Two battery packs slide into a drone from the front, and something must then keep them from sliding out. Crews change packs in the field, in gloves, and must not lose loose parts. Datum: midway between two M4 knob studs; x toward the rear, y across, z up.

- Two rails run along x, with outer sides at y = ±94 and tops at z = 6.
- The studs enter the rails' outer sides at x = 0, z = 0. The knobs can be slackened but stay in.
- The packs fill y = ±50 from z = 6.3 upward; their front ends lie at x = -6.5. A 1.5 mm soft pad goes between.
- Battery leads leave the packs above z = 39 and must not be touched, even while the part is lifted off.
- The packs push forward with 118 N in a 4 g shock.
- 1,200 a year.

A strip across the front with an ear bent back at each end reaches both knobs in one piece. At 1,200 a year a laser and a brake make it without tooling, from 5052-H32, which bends without cracking.

The strip's face stands at x = -8.5, which leaves the pad 0.5 mm of play. It rests on the rails and is 16 mm high, so its top is at z = 22.

The ears' slots are 4.5 mm wide and open below. With the knobs slack, the stop lifts 8 mm and comes away, still 9 mm under the leads. The slots' sides bear on the studs, so the stop cannot slide forward. It can still tip: the push acts about 14 mm above the studs, which makes 1.65 N m, and the strip pivots on the rails at its front edge, 11.5 mm ahead of the studs. As the slots are open below, only friction under the knobs holds the ears down, with 72 N each. At a friction of 0.2 that takes 360 N of clamp, or about 0.3 N m on each knob. Both knobs must therefore be tight before each flight, and the surge test below must be run with knobs tightened by a gloved hand.

Taken as a plain beam over 191 mm, the strip sees 4.2 N m. In 3.04 mm sheet that is about 170 MPa, under the typical yield of 190 but over the guaranteed 160, so a surge test must confirm it. In 2.28 mm sheet it would be 300 MPa, and the strip would stay bent.

The part in build123d (millimetres):

```python
"""Battery stop. A bent strip that lies on the rails in front of the packs; the knobs clamp its ears to them."""

from build123d import *

CLEAR = {3: 3.4, 4: 4.5}  # clearance holes
RAIL_Y = 88
RAIL_D = 12
STOP_X, STOP_T, STOP_H, STOP_EAR = -87.5, 3.04, 16, 7  # its face toward the packs; its ears reach so far past the knobs
KNOB_X = -79
RAIL_OUT_Y = RAIL_Y + RAIL_D / 2
STOP_FACE, STOP_LOW = STOP_X - KNOB_X, RAIL_D / 2  # from the knobs' axis


def stop_ear():
    """The flat part of an ear, seen along the knobs' axis."""
    with BuildSketch() as ear:
        Polygon((STOP_FACE + STOP_T, -RAIL_D / 2), (STOP_EAR, -RAIL_D / 2), (STOP_EAR, STOP_LOW + STOP_H), (STOP_FACE + STOP_T, STOP_LOW + STOP_H), align=None)
        fillet([v for v in ear.vertices() if v.X > 0 or v.Y < 0], 2)
        SlotCenterPoint((0, -RAIL_D / 2), (0, 0), CLEAR[4], mode=Mode.SUBTRACT)  # open below, so that it lifts off slack knobs
    return ear.sketch


with BuildPart() as stop:
    with BuildSketch(Plane.XY.offset(STOP_LOW)):
        with Locations((STOP_FACE + 20, 0)):
            RectangleRounded(40 + 2 * STOP_T, 2 * (RAIL_OUT_Y + STOP_T), 2 * STOP_T)
            RectangleRounded(40, 2 * RAIL_OUT_Y, STOP_T, mode=Mode.SUBTRACT)
        split(bisect_by=Plane.YZ.offset(STOP_FACE + STOP_T), keep=Keep.BOTTOM)
    extrude(amount=STOP_H)
    with BuildSketch(Plane.XZ.offset(RAIL_OUT_Y), Plane.XZ.offset(-RAIL_OUT_Y - STOP_T)):
        add(stop_ear())
    extrude(amount=STOP_T)

result = stop.part
```
